- Keeps fingers off the live screws in the front of a terminal block, 550 V DC, while an electrician works beside it.
- The block's front is 75 mm high and 17.6 mm wide. Similar devices stand alongside at a 17.8 mm pitch, so nothing may stick out sideways.
- Both end walls are open from 7 mm behind the front face. The edge there is square, and 14.6 mm wide inside the case.
- The screws should stay visible, and the colour should mark the negative pole.
- On and off from the front by hand, for the occasional check of the screws.
- Flame-retardant, up to about 65 °C. 20,000 a year.

Only the two ends of the block are free to grip, so the cover is a flat strip with a snap leg at each end. Clear blue PC V0 shows the screws and marks the pole, and it bends without cracking.

The strip is 84 mm long, 16 mm wide and 1.5 mm thick, inside the block's own width. The legs are 1.4 mm thick and run down outside the end walls with 0.1 mm of play. Their barbs reach 0.5 mm under the square edge. To pass it, a leg bends 0.5 mm over 7 mm: 1.5 x 1.4 x 0.5 / 7² = 2.1% strain, which PC takes for occasional use. A sloped lead-in spreads the legs as the cover is pushed on. Flat backs on the barbs would catch square under the edge, so no pull would spread the legs by the 0.5 mm they need, and a strip that ended at the legs would leave nothing to pull on. So the barbs' backs slope at 45 degrees, and the strip runs 6 mm past the upper leg as a tab for a fingertip.

Lifting the tab curls the strip's end, and that swings the upper barb out. The end turns by 0.5 / 7 = 0.07 rad, over about 25 mm of strip. With 2300 MPa for PC and 16 x 1.5³ / 12 = 4.5 mm⁴ for the strip, this takes 2 x 2300 x 4.5 x 0.07 / 25 = 58 N mm. At the tab's middle, 4.5 mm out from the edge, that is 13 N, which a fingertip can lift. With the upper leg clear of the front, the cover slides 0.5 mm down and the lower barb is free too.

Drawn from the front, the barbs would be undercuts. I draw the mould sideways instead, so strip, legs and barbs are one outline with 0.6 degrees of draft and no slides.

The model, in build123d:

```python
"""Block cover: x up the block, y to the front, z across; the block's front face is y = 48."""

from build123d import *

HALF, SKIN, TAPER = 8.8, 1.5, 0.6  # a half case, its wall and its draft
ROOM = HALF - SKIN
BLOCK_END, BLOCK_TOP, COVER_T, LINTEL = 37.5, 48, 1.5, 41


def span(x0, x1, y0, y1, mode=Mode.ADD):
    """A rectangle between its edges, in the open sketch."""
    return Polygon((x0, y0), (x1, y0), (x1, y1), (x0, y1), align=None, mode=mode)


with BuildPart() as cover:
    with BuildSketch():  # strip, 6 longer at the top as a tab for a fingertip
        span(-BLOCK_END - COVER_T, BLOCK_END + COVER_T + 6, BLOCK_TOP, BLOCK_TOP + COVER_T)
    extrude(amount=HALF - 0.8, both=True, taper=TAPER)
    with BuildSketch():  # legs that snap under the end walls; their barbs' backs slope, to let go when the tab is lifted
        Polygon((BLOCK_END + COVER_T, BLOCK_TOP + 1), (BLOCK_END + 0.1, BLOCK_TOP + 1), (BLOCK_END + 0.1, LINTEL + 0.1),
                (BLOCK_END - 0.5, LINTEL - 0.5), (BLOCK_END + 0.4, LINTEL - 1.8), (BLOCK_END + COVER_T, LINTEL - 1.8), align=None)
    leg = extrude(amount=ROOM - 1, both=True, taper=TAPER)
    mirror(leg, Plane.YZ)

result = cover.part
```
